Needed: 100,000 a year of the flexible lip that loosens dirt under a pool robot's suction mouth. It stands across the middle of the mouth, which is open on both sides of it. All heights are from the pool floor. The lip joins a PP bar, 100 mm long and 3.2 mm thick, whose underside is at 12 mm; from it a tongue 1.2 mm thick and 96 mm long reaches down to 9.6 mm, with four 1.3 mm holes at 11.2 mm. The tray's underside is at 9 mm, and the slot there is 3.9 mm wide. The robot runs both ways with only about 2 N of push, must not be stopped by seams 1.5 mm high, and its axles have about 0.3 mm of play.

With 2 N of push, a stiff edge would stop the robot at a seam, so the edge must fold. I mould it in TPE as a second shot on the PP bar. It encloses the tongue and fills its four holes, so it can't peel off.

The upper part is as thick as the bar, 3.2 mm, and fits the tray's slot. At the tray's underside it narrows to a lip 0.8 mm thick at the root and 0.7 mm at the edge, and 8 mm long. That slenderness lets it fold, and the symmetric section works the same in both directions.

The edge stands 0.5 mm above the floor. Axle play takes up to 0.3 mm of that, so the lip skims a flat floor and touches only at raised spots. That saves drag and wear but leaves stuck dirt; how well it cleans has to be tested.

The part in CadQuery (millimetres):

```python
"""Scraper blade."""

import cadquery as cq

FLOOR_Z = 9
SCRAPER_L, SCRAPER_T, BLADE_Z, LIP_T = 100, 3.2, 0.5, 0.7
SCRAPER_Z = 12

# The tongue that the blade is moulded round, keyed by four holes
tongue = (
    cq.Workplane("XY", origin=(0, SCRAPER_Z - 2.4, 0))
    .box(SCRAPER_L - 4, 3.4, 1.2, centered=(True, False, True))
)
keys = (
    cq.Workplane("XY")
    .pushPoints([(x, SCRAPER_Z - 0.8) for x in (-39, -13, 13, 39)])
    .circle(1.3 / 2)
    .extrude(1, both=True)
)
tongue = tongue.cut(keys)

# Built flat: x runs along the intake, y is up.
lip, back = LIP_T / 2, SCRAPER_T / 2
half = [(lip, BLADE_Z), (lip + 0.05, FLOOR_Z - 0.5), (back, FLOOR_Z + 0.3), (back, SCRAPER_Z)]
blade = (
    cq.Workplane("ZY")
    .polyline(half + [(-x, y) for x, y in reversed(half)])
    .close()
    .extrude(SCRAPER_L / 2, both=True)
    .cut(tongue)
)

result = blade
```
